- Keeps the windings of a small 24 V stepper off the steel and holds the coils' ends in shape. One is pushed into each end of the stator, so 2,000 a year.
- Datum: the stator's end face, on the axis.
- Stator: 18 long, eight poles 2.6 wide. The slots run from 9.0 to 12.2 from the axis, with an octagonal outer wall.
- Coils: wound in place by a needle that passes between the poles from the bore. Their ends are 1.7 thick.
- At one end a ring-shaped board rests on this part, clear of the coils: octagon 22.7 across flats, bore 16.8, 0.8 thick. It must be held sideways.
- Room in the motor's cap: octagon 25.8 across flats, round a hub of 16.4, 3.8 deep.
- The windings run warm.

Eight slot linings and the walls round the coil ends make one piece if it is moulded. PA6 is tough enough for thin walls and stands the windings' warmth.

The liners are 0.65 thick and reach 8.8 into the stack. Two of them leave 0.4 in the middle, so they never meet before the flanges seat. They start with 0.1 of play to the steel and taper by 0.6°, which frees them from the mould and helps them into the slots.

On the end face, a floor of 0.65 carries the coils, whose ends then stand 2.35 high. Inner cheeks, 5.4 wide at each pole, rise to 2.5 and carry the board 0.15 above the copper. Between them the way is open for the needle.

The outer wall rises to 3.0. Its inside, 22.9 across flats, holds the board sideways; its outside, 25.2, clears the cap by 0.3 a side.

The part in build123d (millimetres):

```python
"""Insulator. z = 0 lies on the stack; the liners reach down into the slots."""

import math
from build123d import *

POLES = 8
YOKE, POLE_W, SHOE_BACK = 12.2, 2.6, 9  # YOKE and SHOE_BACK: from the axis
LINER_T, LINER_L, LINER_PLAY, LINER_DRAFT = 0.65, 8.8, 0.1, 0.6
RIM_OUT, RIM_H, CHEEK_IN, CHEEK_W, CHEEK_H = 12.6, 3, 8.7, 5.4, 2.5  # the insulator's walls round the coil ends


def polar(radius, angle):
    return radius * math.cos(math.radians(angle)), radius * math.sin(math.radians(angle))


def octagon(apothem, radius=0):
    with BuildSketch() as outline:
        RegularPolygon(apothem, POLES, major_radius=False, rotation=180 / POLES)
        if radius:
            fillet(outline.vertices(), radius)
    return outline.sketch


def slot_outline(inset):
    """The winding slot between the poles at 0 and 45 degrees, made smaller by inset all round, also towards the bore."""
    yoke, side, shoe = YOKE - inset, POLE_W / 2 + inset, SHOE_BACK + inset
    middle = math.tan(math.pi / POLES)
    with BuildSketch() as slot:
        with BuildLine():
            Polyline((shoe, side), (yoke, side), (yoke, yoke * middle), (shoe, shoe * middle), close=True)
        make_face()
        mirror(about=Plane.XZ.rotated((0, 0, 180 / POLES)))
    return slot.sketch


def slot_prism(inset, top=0):
    """A slot's section from z = top down to the liner's end, with draft below z = 0."""
    taper = LINER_L * math.tan(math.radians(LINER_DRAFT))
    with BuildPart() as prism:
        loft([slot_outline(inset), Pos(Z=-LINER_L) * slot_outline(inset + taper)], ruled=True)
        if top:
            extrude(slot_outline(inset), top, dir=(0, 0, 1))
    return prism.part


def slot_mouth():
    """The gap between two pole shoes, through which the winding needle passes."""
    with BuildSketch() as mouth:
        with BuildLine():
            Polyline((CHEEK_IN, CHEEK_W / 2), (SHOE_BACK + 2 * LINER_T, CHEEK_W / 2), polar(SHOE_BACK + 3 * LINER_T, 180 / POLES), polar(CHEEK_IN, 180 / POLES), close=True)
        make_face()
        mirror(about=Plane.XZ.rotated((0, 0, 180 / POLES)))
    return mouth.sketch


inset = LINER_PLAY + LINER_T
with BuildPart() as insulator:
    extrude(octagon(RIM_OUT), RIM_H)
    extrude(Pos(Z=CHEEK_H) * octagon(YOKE - inset), RIM_H, mode=Mode.SUBTRACT)
    extrude(Pos(Z=LINER_T) * (octagon(YOKE - inset) - octagon(SHOE_BACK + inset)), RIM_H, mode=Mode.SUBTRACT)
    extrude(octagon(CHEEK_IN), RIM_H, mode=Mode.SUBTRACT)
    liner, room = slot_prism(LINER_PLAY), slot_prism(inset, LINER_T)
    with PolarLocations(0, POLES):
        add(liner)
        add(room, mode=Mode.SUBTRACT)
    for k in range(POLES):
        extrude(Rot(Z=k * 360 / POLES) * slot_mouth(), LINER_L, both=True, mode=Mode.SUBTRACT)

result = insulator.part
```
